- Carries a pipetting robot's hand-lifted table up and down a column, over 160 mm.
- Datum: midway between its two rail carriages, on their front face; x sideways, z up, depth forward.
- Carriages: centres at x ±40, each with four M3 threads, 4 mm deep, on a 25 mm square.
- Table arms: inner faces at x ±62.5, with M4 clearance holes at z ±4.5 and 5 mm dowel holes at z ±24, all at depth 5.
- Gas spring: M4 stud at x 0, z 121; 32 N upward.
- Brake guide: back face at depth 10, M3 screws at x ±38, z −36.4 and −52.4.
- Brake legs pass at x 58 to 62, z −40 to −35, back to depth 1.5.
- End stops: 12 mm posts at x ±28 meet 8 mm buffers on this part, at z −56.4 and 30.
- Pressing tips tilts the table with 50 N m, half through each arm.
- 400 a year.

One flat plate can join the carriages, arms, gas spring and brake, so I mill it from 10 mm 6061. The outline and screw seats are cut from the front, and the edge threads are made in a jig.

- **Thickness:** 10 mm puts the brake guide at its depth and leaves 2.5 mm of metal on both sides of each 5 mm dowel in the edges.
- **Dowels:** they stand 48 mm apart, so an arm's 25 N m becomes 25,000 / 48 = 520 N on each. The M4 threads fit between them.
- **Carriage screws:** 4.5 mm under the head lets an M3 x 8 screw use 3.5 of the carriage's 4 mm of thread.
- **Neck:** 24 mm wide, it rises to the gas spring's stud and passes between the upper posts, which are 44 mm apart. The shoulders beside it carry the upper buffers.
- **Foot:** below the lower dowels the plate narrows from 125 to 92 mm, because the brake legs reach back past its front face there.

CAD program (CadQuery, mm):

```python
"""Lift plate. The brief's datum lies at x 0, y 36, z 114 here, and its depth runs toward -y."""

import cadquery as cq

SIDES = (-1, 1)
THREAD_PITCH = {2: 0.4, 3: 0.5, 4: 0.7, 5: 0.8, 6: 1, 8: 1, 12: 1}  # M8 and M12 are fine threads
CLEARANCE = {3: 3.4, 4: 4.5, 5: 5.5}
COUNTERBORE = {3: 6.5, 4: 8}
DOWEL = 5  # in reamed holes
SLOT_X = 62.5
PLATE_T = 10
SPINE_Y = 52
GUIDE_H = 16
LIFT_X = 40
LIFT_Z = 114
CARRIAGE_Y = SPINE_Y - GUIDE_H
STRUT_Z = 235
RAM_Z = 69.6


def four(x, y, dx, dy):
    return [(x + a * dx, y + b * dy) for a in SIDES for b in SIDES]


CARRIAGE_SCREWS = [p for s in SIDES for p in four(s * LIFT_X, LIFT_Z, 12.5, 12.5)]
ARM_SCREWS, ARM_PINS = ([(0, s * z) for s in SIDES] for z in (4.5, 24))
GUIDE_SCREWS = four(0, RAM_Z, 38, 8)
LIFT_PLATE_Z = (RAM_Z - 12, LIFT_Z + 30)


def tap(body, face, points, d, depth):
    """Blind threads, drilled three pitches deeper."""
    body = body.copyWorkplane(face).pushPoints(points).hole(d, depth)
    pitch = THREAD_PITCH[d]
    return body.copyWorkplane(face).pushPoints(points).hole(d - pitch, depth + 3 * pitch)


def dowel(body, face, points):
    """Blind holes for pins that go in 8."""
    tip = cq.Solid.makeCone(DOWEL / 2, 0, 1.5, pnt=cq.Vector(0, 0, -9), dir=cq.Vector(0, 0, -1))
    body = body.copyWorkplane(face).pushPoints(points).hole(DOWEL, 9)
    return body.copyWorkplane(face).pushPoints(points).cutEach(lambda loc: tip.moved(loc), True)


low, high = LIFT_PLATE_Z

# The right half of the outline; a third number rounds that corner
corners = [
    (46, low, 3),
    (46, LIFT_Z - 30, 8.5),
    (SLOT_X, LIFT_Z - 30),
    (SLOT_X, high),
    (12, high, 10),
    (12, STRUT_Z + 10, 5),
]
points = [c[:2] for c in corners] + [(-c[0], c[1]) for c in reversed(corners)]

plate = cq.Workplane("XZ", origin=(0, CARRIAGE_Y, 0)).polyline(points).close().extrude(PLATE_T)
for x, z, r in (c for c in corners if len(c) == 3):
    for s in SIDES:
        corner = cq.selectors.NearestToPointSelector((s * x, CARRIAGE_Y - PLATE_T / 2, z))
        plate = plate.edges(corner).fillet(r)

front = cq.Workplane("XZ", origin=(0, CARRIAGE_Y - PLATE_T, 0))
plate = (
    plate.copyWorkplane(front)
    .pushPoints(CARRIAGE_SCREWS)
    .cboreHole(CLEARANCE[3], COUNTERBORE[3], PLATE_T - 4.5)
)
plate = plate.copyWorkplane(front).pushPoints([(0, STRUT_Z)]).hole(CLEARANCE[4])
plate = plate.copyWorkplane(front).pushPoints(GUIDE_SCREWS).hole(3)

for s in SIDES:
    flank = cq.Workplane(
        cq.Plane(origin=(s * SLOT_X, CARRIAGE_Y - PLATE_T / 2, LIFT_Z), xDir=(0, 1, 0), normal=(s, 0, 0))
    )
    plate = tap(plate, flank, ARM_SCREWS, 4, 10)
    plate = dowel(plate, flank, ARM_PINS)

result = plate
```
